In a rotary oil brake for a prosthetic knee, this shaft turns with the thigh and pushes oil round a chamber of 39 mm bore that reaches 11 mm either side of the shaft's middle; 100 N m makes 31 MPa. Bronze bushes of 18 mm bore carry it from 11 to 19 mm each side, and half the torque leaves at each end through a driving disc, whose 11.4 mm square key reaches in from 23.8 to 13.5 mm from the middle, on a 0.5 mm shim, and is held by an M5 screw. A rotary seal for an 18 mm shaft stands outside each bush, from 19 to 21.2 mm. The chamber's partition is hollowed to 18.5 mm across round the shaft's hub, and its own PTFE cap rubs on the hub at 18.3 mm. A PTFE cap 2 mm wide and 1.2 mm thick, on a 1.5 mm rubber cord, must seal the three free edges of whatever pushes the oil; we need 400 a year.

One solid vane on the shaft does the pushing, with no joint to leak or work loose. It is 7 mm thick and blends into the hub with 3.3 mm fillets. Where these end, 31 MPa on the remaining 9 mm bends it at about 155 MPa.

The vane is 21.92 mm wide in the 22 mm chamber, so it has 0.04 mm a side. A groove 2.1 mm wide runs round its edges, with its root 2.5 mm from the chamber's walls. Under the 1.2 mm cap that leaves 1.3 mm for the cord, which is squeezed 13%.

Each end has an 11.5 mm square socket, 10.5 mm deep. Its corners have a 2 mm radius, which leaves 1.7 mm of wall under the journal; sharp corners would leave 0.9. The M5 thread starts at the socket's floor.

The shaft is turned, and the vane is milled from its collar. 16MnCr5 is then case-hardened for the bushes and seals, and ground on the vane's sides and, to 17.98 mm, on the journals. These meet in a radius of 0.05 mm, since a wheel can't leave a sharp corner. It may be no larger, which takes a fine wheel, often dressed. The bushes' edges stand only 0.04 mm from the vane, so square ones could ride on the radius as the shaft floats. We ask the bushes' designer for a 0.05 mm chamfer on their bores at the vane's end, which clears it. The chamfer must be no wider: it is a channel round the journal, under the ends of the PTFE caps, and at 0.15 mm it would leak so much oil that the brake would yield far too fast.

The part in FreeCAD (millimetres):

```python
"""Vane shaft."""

import math
import FreeCAD as App
import Part
from FreeCAD import Vector

SIDES = (-1, 1)
X = Vector(1, 0, 0)
Z = Vector(0, 0, 1)
EDGE = 0.4  # lead-in chamfer of seats and shaft ends
SHAFT_END = 23.5
CORNER_R = 3.3
SQUARE = 11.5
SQUARE_R = 2
SQUARE_DEPTH = 10.5
SQUARE_MOUTH = 0.5
CHAMBER_R = 19.5
CHAMBER_Y = 11
HUB_R = 9.25
VANE_T = 7
JOURNAL = 18
SEAL_T = 2.1
SEAL_DEPTH = 2.5
SEAL_ROOT = HUB_R - 0.1
VANE_GAP = 0.04
WHEEL_R = 0.05  # the most that the grinding wheel may leave between journal and vane; the bushes' bores need a chamfer to clear it
THREAD_D = 5
THREAD_PITCH = 0.8
THREAD_DEPTH = 10.8

SOCKET_FLOOR = SHAFT_END - SQUARE_DEPTH


def square(z0):
    """The square socket's solid, upwards from z0."""
    block = Part.makeBox(SQUARE, SQUARE, SQUARE_DEPTH, Vector(-SQUARE / 2, -SQUARE / 2, z0))
    return block.makeFillet(SQUARE_R, [e for e in block.Edges if abs(e.CenterOfMass.z - z0 - SQUARE_DEPTH / 2) < 1e-3])


VANE_R, VANE_Y, SHAFT_D = CHAMBER_R - 0.1, CHAMBER_Y - VANE_GAP, JOURNAL - 0.02


def shaft_profile():
    """The half section of the shaft, in the XZ plane."""
    r = SHAFT_D / 2
    bend = WHEEL_R * (1 - math.sqrt(0.5))
    halves = []
    for side in SIDES:
        start = Vector(r, 0, side * (VANE_Y + WHEEL_R))
        end = Vector(r + WHEEL_R, 0, side * VANE_Y)
        halves.append([
            Part.makeLine(Vector(0, 0, side * SHAFT_END), Vector(r - EDGE, 0, side * SHAFT_END)),
            Part.makeLine(Vector(r - EDGE, 0, side * SHAFT_END), Vector(r, 0, side * (SHAFT_END - EDGE))),
            Part.makeLine(Vector(r, 0, side * (SHAFT_END - EDGE)), start),
            Part.Arc(start, Vector(r + bend, 0, side * (VANE_Y + bend)), end).toShape(),
            Part.makeLine(end, Vector(VANE_R, 0, side * VANE_Y)),
        ])
    lower, upper = halves
    tip = Part.makeLine(Vector(VANE_R, 0, -VANE_Y), Vector(VANE_R, 0, VANE_Y))
    axis = Part.makeLine(Vector(0, 0, SHAFT_END), Vector(0, 0, -SHAFT_END))
    return Part.Face(Part.Wire(lower + [tip] + upper[::-1] + [axis]))


def vane_outline(z):
    """The plan outline of hub and vane, with hollow corners between them."""
    tip = CHAMBER_R + 2
    cy = VANE_T / 2 + CORNER_R
    cx = math.sqrt((SEAL_ROOT + CORNER_R) ** 2 - cy ** 2)
    to_hub = Vector(-cx, -cy, 0).normalize()
    middle = Vector(cx, cy, 0) + (to_hub + Vector(0, -1, 0)).normalize() * CORNER_R
    touch = to_hub * -SEAL_ROOT
    halves = []
    for side in SIDES:
        root = Vector(cx, side * VANE_T / 2, z)
        halves.append([
            Part.makeLine(Vector(tip, side * VANE_T / 2, z), root),
            Part.Arc(root, Vector(middle.x, side * middle.y, z), Vector(touch.x, side * touch.y, z)).toShape(),
        ])
    lower, upper = halves
    hub = Part.Arc(Vector(touch.x, -touch.y, z), Vector(-SEAL_ROOT, 0, z), Vector(touch.x, touch.y, z)).toShape()
    end = Part.makeLine(Vector(tip, VANE_T / 2, z), Vector(tip, -VANE_T / 2, z))
    return Part.Face(Part.Wire(lower + [hub] + upper[::-1] + [end]))


def seal_groove(side):
    """The round-bottomed seal groove in one end of the vane."""
    half = SEAL_T / 2
    floor = side * (CHAMBER_Y - SEAL_DEPTH)
    low = floor + side * half
    top = side * (CHAMBER_Y + 1)
    a, b = Vector(SEAL_ROOT, -half, low), Vector(SEAL_ROOT, half, low)
    edges = Part.makePolygon([a, Vector(SEAL_ROOT, -half, top), Vector(SEAL_ROOT, half, top), b]).Edges
    edges.append(Part.Arc(b, Vector(SEAL_ROOT, 0, floor), a).toShape())
    return Part.Face(Part.Wire(edges)).extrude(X * (CHAMBER_R - SEAL_ROOT))


part = shaft_profile().revolve(Vector(0, 0, 0), Z, 360)
part = part.common(vane_outline(-SHAFT_END - 1).extrude(Z * (2 * SHAFT_END + 2)))

part = part.cut(square(SOCKET_FLOOR)).cut(square(-SHAFT_END)).removeSplitter()
mouths = [e for e in part.Edges if abs(abs(e.CenterOfMass.z) - SHAFT_END) < 1e-3 and e.Length < SQUARE]
part = part.makeChamfer(SQUARE_MOUTH, mouths)

for side in SIDES:
    part = part.cut(seal_groove(side))
part = part.cut(Part.makeBox(SEAL_DEPTH + 2, SEAL_T, 2 * CHAMBER_Y, Vector(CHAMBER_R - SEAL_DEPTH, -SEAL_T / 2, -CHAMBER_Y)))

# threads from both socket floors, on one core hole
part = part.cut(Part.makeCylinder((THREAD_D - THREAD_PITCH) / 2, 2 * SOCKET_FLOOR, Vector(0, 0, -SOCKET_FLOOR)))
for side in SIDES:
    part = part.cut(Part.makeCylinder(THREAD_D / 2, THREAD_DEPTH + 1, Vector(0, 0, side * (SOCKET_FLOOR + 1)), Z * -side))

result = part.removeSplitter()
Part.show(result)
```
